A light bar in the nose of a warehouse robot shows people that it is coming. This is its lens. Datum: the middle of the light window, in the mounting frame's front face; x across, y up the slope, z outward. The slope looks 25 degrees downward.

- Frame behind: flat at z = 0, with a light window 120 x 20 about the datum and M3 screws at x = ±66, y = 8.
- Nose cover round it: outer face z = 3. Its opening is 146 wide and 29 high seen level from ahead, with 3 mm corners, centred on the datum at the outer face. The opening's edges run level, so they lean 25 degrees from z.
- Light: three LEDs, 33 apart, 13 mm behind the lens. They should read as one blue-green bar, not three dots.
- Screw heads (5.7 across, 1.65 high) must not stand out.
- The lens may stand up to 2 mm proud.
- Wiped clean, knocked now and then; 100 a year.

At 100 a year a mould for a part of this size doesn't pay, so the lens is printed, in milky blue-green resin, with the supports on its back.

It is a flat plate, 4 thick: 3 fills the cover's wall and 1 stands proud. The outline is 145.2 x 28.2 seen from ahead, which leaves 0.4 all round. Its edges run level like the opening's. Square edges would foul the cover on one side and leave a wedge-shaped gap on the other.

Each M3 screw has a 3.4 hole and a 6.5 counterbore that leaves 2 under the head. The head ends at 3.65, so it lies just below the face.

The LEDs are too close behind to blend by distance alone. Clear resin with upright hollow flutes in the back, 8 apart and 1 deep, wouldn't spread their light far enough. At its steepest such a flute bends a ray by 22 degrees, but midway between two LEDs it would take 52. Seen from ahead, each LED would light a streak some 11 mm wide, with 22 mm dark between: still three dots. So the resin is milky enough that no LED shows through it as a point: it glows wherever light lands on its back. That back is plain, as flutes would show in milky resin as stripes.

Milky resin alone doesn't join three LEDs, 33 apart. The light that an LED throws on the lens falls with the fourth power of the cosine, so midway between two the back gets 0.30, against 1.04 right over the middle one: 29%. The light board's designer is therefore asked for nine LEDs, 13 apart, in place of the three. They span 104 of the window's 120. Midway between two the back then gets 1.52, against 1.61 over the middle one: 95%, which reads as one bar. Milky resin costs light, but at the same current each, nine LEDs give three times as much.

The model, in OpenSCAD:

```openscad
// Front lens, of milky resin. Lies in the front cover, 1 proud of it. Origin: on its back, at the middle of the light window; the back's own middle lies 1.4 lower.

$fn = 96;

SIDES = [1, -1];  // left, right
FAR = 500;
CLEAR_3 = 3.4;  // clearance hole, ISO 273 medium
SKIN = 3;  // wall of all covers
TRIM_R = 3;  // inside corners that the router leaves
CHIN_LEAN = 25;  // the front cover leans back
FRONT_LENS_W = 146;
FRONT_LENS_H = 32;
FRONT_LENS_SCREW = 66;
FRONT_LENS_SCREW_RISE = 8;
eps = 0.01;

module window(size, radius = TRIM_R) {
    offset(r = radius)
        square([size.x - 2 * radius, size.y - 2 * radius], center = true);
}

// As seen from straight ahead
module front_lens_outline(gap) {
    window([FRONT_LENS_W - 2 * gap, FRONT_LENS_H * cos(CHIN_LEAN) - 2 * gap], TRIM_R - gap);
}

difference() {
    intersection() {
        // The edges run level, through the leaning cover
        translate([0, 0, SKIN])
            rotate([-CHIN_LEAN, 0, 0])
                linear_extrude(height = 60, center = true)
                    front_lens_outline(0.4);
        translate([-FAR / 2, -FAR / 2, 0])
            cube([FAR, FAR, SKIN + 1]);
    }
    for (side = SIDES)
        translate([side * FRONT_LENS_SCREW, FRONT_LENS_SCREW_RISE, 0]) {
            translate([0, 0, -eps])
                cylinder(d = CLEAR_3, h = 9 + eps);
            translate([0, 0, 2])
                cylinder(d = 6.5, h = 7);
        }
}
```
